A sweeper arm gets longer by pulling an inner member out of a tube, and this note is about that inner member.

Measure from the arm's inner pivot along the tube. The tube is 12 mm wide and 16 mm high inside, and its mouth is at 295 mm. An M5 bolt crosses it horizontally at 275 mm, and an 8 mm pivot screw crosses it at 0. The member's outer end turns on an 8 mm horizontal screw between two cheeks 12 mm apart. That outer pivot must sit at 325 mm, and be settable out to 460 mm in steps of 50 mm or less. When the brush catches a post, it pushes sideways with up to 150 N, 60 mm beyond the outer pivot. Wet leaves and grit get everywhere. Two arms per machine, 60 pieces a year.

The side push at full reach decides this piece. A solid bar of S235, 11.5 × 15 mm, nearly fills the tube, with 0.25 mm free at each side and 0.5 mm above and below, so it still slides when dirty.

Four 5.5 mm holes, 45 mm apart, give pivot distances of 325, 370, 415 and 460 mm with the one bolt. Fully out, the next hole stands 25 mm beyond the mouth and is the weakest section: 150 N × 200 mm / 209 mm³ = 143 MPa, 1.6 below yield. The bar is 297 mm long, so 120 mm stay in the tube at that setting, and pushed in it ends 40 mm from the inner pivot.

It is sawn from 15 × 12 mm bright flat bar, milled to 11.5 mm because that thickness isn't stocked, rounded by 1 mm along its edges, drilled and zinc-plated. The bar runs 12 mm past the centre of the 8.2 mm pivot hole.

The model, in OpenSCAD:

```openscad
// Lower slider.

$fn = 96;

LINK_L = 325;
LINK_END = 12;
LINK_W = 16;
SLIDER_START = 40;
SLIDER_W = 11.5;
SLIDER_H = 15;
SLIDER_R = 1;
SLIDER_BOLT = 275;
SLIDER_STEP = 45;
SLIDER_HOLES = 4;
CLEAR = 5.5;  // M5
PLAY = 0.2;

SLIDER_BOLTS = [for (k = [0 : SLIDER_HOLES - 1]) SLIDER_BOLT - k * SLIDER_STEP];

module bore(d, x) {
    translate([x, 0, 0])
        rotate([90, 0, 0])
            cylinder(d = d, h = 2 * LINK_W, center = true);
}

module link_holes(pivot, bolts) {
    bore(8 + PLAY, pivot);
    for (x = bolts)
        bore(CLEAR, x);
}

module lower_slider() {
    difference() {
        translate([SLIDER_START, 0, 0])
            rotate([90, 0, 90])
                linear_extrude(LINK_L + LINK_END - SLIDER_START)
                    offset(r = SLIDER_R)
                        square([SLIDER_W - 2 * SLIDER_R, SLIDER_H - 2 * SLIDER_R], center = true);
        link_holes(LINK_L, SLIDER_BOLTS);
    }
}

lower_slider();
```
